- Turns in two plain supports and carries a wheel on each end of a toy rover. Of 40,000 a year, half also carry a drive gear. Children must not be able to mix them up.
- Datum: middle of the axle, y along it, in mm.
- Supports: y = ±23 to ±25.5, holes 2.2.
- Loose collars outside them, bore 2.3.
- Wheels: blind bores, 2.05 across, ending at y = ±42.5; pushed on by hand.
- Gear: bore 2.15, 5 long. It slides on from the −y end and must stop with its inner end at y = −9.5.
- A motor can lies over the axle from y = −6.2 to 6.2, with its surface about 2.6 from the axis.
- Loads: 6.5 N at each wheel, acting up to 17.5 outside its support, end float included; 5 mN·m from the gear. Up to 375 rpm.

The supports set a 2 mm shaft. At their outer faces it sees 6.5 N x 17.5 mm / 0.785 mm³ = 145 MPa, which drawn low-carbon steel carries.

Turning a flange out of 4 mm bar would waste most of the bar. Heading gathers it from 2 mm wire: a flange 4 x 0.8 mm takes about 3.2 mm of wire, 1.6 diameters. It stops the gear at y = −9.5, clear of the motor.

Each fit grips on a short knurl only, 0.05 mm tight, so a hand can push it home. The wheels' knurls are 3 mm long and 2.1 across, and still pass the supports. The gear's seat is raised to 2.1 with a 2 mm knurl at 2.2, so the gear's bore slides freely over the wheel's knurl on its way.

Every axle gets the seat and the flange, including those without a gear, so there is nothing to mix up. Nickel plating keeps off rust.

The part in CadQuery (millimetres):

```python
"""Axle. One piece for front and rear; at the rear the gear's seat stays empty.
Origin in the middle; drawn along z, which is y in the rover."""

import cadquery as cq

SHAFT_D = 2  # axles and motor shaft: the 2 mm standard of hobby gears and wheels
AXLE_L, AXLE_CHAMFER = 85, 0.3
BORE_LEAD = 0.3
KNURL_RISE = 0.1  # on the diameter; the straight knurls are drawn plain at their crests
WHEEL_GRIP = 3
GEAR_GRIP = 2
WHEEL_KNURL_D = SHAFT_D + KNURL_RISE
GEAR_SEAT_D = 2.1  # upset on the axle, so that the gear's bore clears a wheel's knurl
GEAR_KNURL_D, KNURL_RUN_OUT = GEAR_SEAT_D + KNURL_RISE, 0.5
GEAR_STOP_D, GEAR_STOP_L = 4, 0.8  # a flange upset on the axle
GEAR_W, GEAR_Y = 2, -13.5
GEAR_HUB_L = 5
GEAR_FACE_Y = GEAR_Y - GEAR_W / 2
GEAR_STOP_Y = GEAR_FACE_Y + GEAR_HUB_L
GEAR_KNURL_Y = GEAR_STOP_Y - KNURL_RUN_OUT - GEAR_GRIP


def axle_blank():
    """Half section of the axle as headed, as (radius, z): chamfered ends, the gear's seat and its stop."""
    wire, seat, stop, end = SHAFT_D / 2, GEAR_SEAT_D / 2, GEAR_STOP_D / 2, AXLE_L / 2
    return [(0, -end), (wire - AXLE_CHAMFER, -end), (wire, AXLE_CHAMFER - end), (wire, GEAR_FACE_Y), (seat, GEAR_FACE_Y + BORE_LEAD),
            (seat, GEAR_STOP_Y), (stop, GEAR_STOP_Y), (stop, GEAR_STOP_Y + GEAR_STOP_L), (wire, GEAR_STOP_Y + GEAR_STOP_L),
            (wire, end - AXLE_CHAMFER), (wire - AXLE_CHAMFER, end), (0, end)]


def axle_knurls():
    """Start, length and crest diameter of each knurl."""
    tip = AXLE_L / 2 - AXLE_CHAMFER
    return [(-tip, WHEEL_GRIP, WHEEL_KNURL_D), (GEAR_KNURL_Y, GEAR_GRIP, GEAR_KNURL_D), (tip - WHEEL_GRIP, WHEEL_GRIP, WHEEL_KNURL_D)]


axle = (
    cq.Workplane("XZ")
    .polyline(axle_blank())
    .close()
    .revolve(360, (0, 0, 0), (0, 1, 0))
    .edges(cq.selectors.RadiusNthSelector(-1))
    .fillet(AXLE_CHAMFER)
)
for start, length, crest in axle_knurls():
    axle = axle.union(cq.Workplane("XY", origin=(0, 0, start)).circle(crest / 2).extrude(length))

result = axle
```
